Before a breaker may close, a sliding feeler must find a window outside its box. This lever passes the movement of the closing half-shaft on to that feeler. Positions are (x, z) from the lever's pivot, seen from the front.
- Pivot: a hub with a 12 mm seat.
- Half-shaft axis at (39, −18). A 6 mm cross pin stands out 12 from the axis, pointing 20° left of straight down, and swings 20° further to the left.
- Feeler: slides along x at z −113. Its fork has a slot 6 wide and its floor at x 5. It must be pushed 10 to the left, against 6 to 9 N.
- A 26 mm round hub is fixed at (−14, −74), in the lever's plane. Two 12 mm round bars cross that plane too, at (24, −112) and (34, −64).
- With the window barred, a hard pull on the control, 300 N on its ring, puts about 4,100 N on the lever from the pin.
- 1,500 a year.

The lever has to turn a small push near its pivot into 10 mm at the far end. The pin acts on an arm of about 25 mm at first and 32 at the end, the foot on 113 mm, so about 5° of swing is enough. The feeler's 9 N come back as about 32 N at the pin.

A flat plate of S355, 5 mm thick, runs in the 6 mm slot with 0.5 mm each side. It is laser-cut and zinc-plated; only the hub's hole is reamed.

The pin's corner meets a round nose of 12.5 mm radius, so the contact can wander as both turn. Below the nose the lever bends at a knee, which carries it past the fixed hub with more than 3 mm to spare at full swing. At rest it stands about 2 mm clear of the lower bar, and it swings away from both bars. The foot is a 5 mm radius.

Barred, the foot holds 4,100 x 25/113 = 907 N. At the knee, 14 mm wide and 45 mm above the foot, that gives about 250 MPa; S355 yields at 355 MPa.

CAD program (CadQuery, mm):

```python
"""Feeler lever. The pin of the close half-shaft presses on its nose; its foot stands in the feeler's fork.

It is drawn flat from its pivot: y is the brief's z, and the thickness runs toward the front.
The positions below are (x, z) from the breaker's own datum, but FEELER_AT is the feeler's depth and height there.
"""

from math import acos, atan2, cos, degrees, dist, radians, sin
import cadquery as cq


def polar(r, angle, at=(0, 0)):
    return (at[0] + r * cos(radians(angle)), at[1] + r * sin(radians(angle)))


def bearing(a, b):
    return degrees(atan2(b[1] - a[1], b[0] - a[0]))


def less(a, b):
    return (a[0] - b[0], a[1] - b[1])


FEELER_AT = (-7, 73)
FEELER_PIVOT, FEELER_NOSE, FEELER_KNEE, FEELER_FOOT = (-296, 186), (-276.5, 159), (-278.5, 118), (-286, FEELER_AT[1])
FEELER_T = 5
FEELER_NOSE_R = 12.5
FEELER_FOOT_R = 5
FEELER_SEAT = 12


def arm(a, ra, b, rb):
    """Two round ends and the straight flanks between them, as thick as the lever."""
    way, flank = bearing(a, b), degrees(acos((ra - rb) / dist(a, b)))
    return (
        cq.Workplane("XY")
        .moveTo(*polar(ra, way + flank, a))
        .threePointArc(polar(ra, way + 180, a), polar(ra, way - flank, a))
        .lineTo(*polar(rb, way - flank, b))
        .threePointArc(polar(rb, way, b), polar(rb, way + flank, b))
        .close()
        .extrude(FEELER_T)
    )


nose, knee, foot = [less(p, FEELER_PIVOT) for p in (FEELER_NOSE, FEELER_KNEE, FEELER_FOOT)]
lever = (
    arm((0, 0), 11, nose, FEELER_NOSE_R)
    .union(arm(nose, FEELER_NOSE_R, knee, 7))
    .union(arm(knee, 7, foot, FEELER_FOOT_R))
    .cut(cq.Workplane("XY").circle(FEELER_SEAT / 2).extrude(FEELER_T))
)

result = lever
```
